People lean on our cleaning robot. Its body shell is 3.5 mm ABS, and beside the seam between front and rear halves its sides would give. Support them from the frame at four places: left and right, 15 mm ahead of the seam and 15 behind it.

Two steel rails run along each side, 40 mm high, centred at z 420 and 860 above the floor, with outer faces 223 mm from the robot's middle plane. At the seam the shell's inner face, measured from the same plane, is at 266 at z 377, then straight to 258.5 at z 715. It goes on in a smooth curve to 257.5 at 742, 254 at 770, 250 at 800, 248 at 832, and 247.5 from 870 to 910. Both halves narrow away from the seam, by 0.3 mm a side where the ribs stand.

The front shell is also screwed to the two front supports. Each carries two small steel angles, welded to its front face, for M4 screws at z 420 and 690, 19 mm ahead of the support's middle.

Someone may press with 200 N anywhere on the side. The shell must slide on without scraping. It is dry inside. 6,000 a year.

The rib has to stop the shell from bowing in, and the front ones offer a flat face for the screws' angles, so a flat piece standing edge-on is enough: 3 mm mild steel, laser cut, with no bend. It is welded to both rails and coated with the frame.

Its outer edge copies the inside of the shell at the seam with a gap of 1 mm. Where the ribs stand this leaves about 0.7 mm, and about 0.5 mm near z 816, where the shell curves in between the corners of the rib's edge. That catches the shell before it visibly dents, but it is too little to be sure that the shell slides on without scraping: the moulded shell and the frame, even welded in a jig, may each be 0.5 mm out on a side, 1 mm together. `RIB_GAP` must become 2. That leaves 1.5 mm at the tightest place, still stops the shell within 3 mm, a shallow bow that springs back, and raises the stresses below by less than a tenth. The edge runs from z 377 to 910, beyond both rails.

The straight inner edge lies on the rails' faces from z 400 to 880, the full height of both, which gives two 40 mm lengths to weld.

The worst push for bending is midway between the rails, on a free span of 400 mm. 200 N bends the rib with 200 × 400 / 4 = 20 N m. It is about 36 mm deep there, so the stress is 20,000 / 648 = 31 MPa. A push at the upper screw of a front rib bends it about as much and also twists it, with 200 × 19 = 3,800 N mm. The shorter end takes 250/400 of that, 2,375 N mm, which adds a shear of 3 × 2,375 / (35 × 3²) = 23 MPa at the screw. Together that is about 50 MPa. By the upper rail the rib is only 24 mm deep, and there the same twist gives a shear of 3 × 2,375 / (24 × 3²) = 33 MPa, which counts as √3 × 33 = 57 MPa. Both are far below the steel's yield of 235 MPa. The outline is the same turned half round, so one part fits all four places.

The part in OpenSCAD (millimetres):

```openscad
// Shell rib. It backs a shell's side beside the seam, from the lower rail to the upper.

$fn = 96;

SHELL_WALL = 3.5;
BODY_ROWS = [[346, 262, -337, 344], [377, 269.5, -345, 352], [715, 262, -334, 348], [742, 261, -335, 347.5], [770, 257.5, -336, 347], [800, 253.5, -337, 346],
             [832, 251.5, -338, 345], [870, 251, -339.5, 344], [910, 251, -341, 343], [950, 253, -342, 343]];
SIDE_RAILS = [[420, -307, 326], [860, -298, 320]];  // lower, upper
SHEET = 3;
FRAME_HALF = 220;
RAIL_H = 40;
RIB_GAP = 1;

back = [for (k = [1 : len(BODY_ROWS) - 2]) [BODY_ROWS[k][1] - SHELL_WALL - RIB_GAP, BODY_ROWS[k][0]]];
x = FRAME_HALF + SHEET;
low = SIDE_RAILS[0][0];
high = SIDE_RAILS[1][0];

module rib() {
    rotate([90, 0, 0])
        linear_extrude(height = SHEET, center = true)
            polygon(concat(back, [[x, high + RAIL_H / 2], [x, low - RAIL_H / 2]]));
}

rib();
```
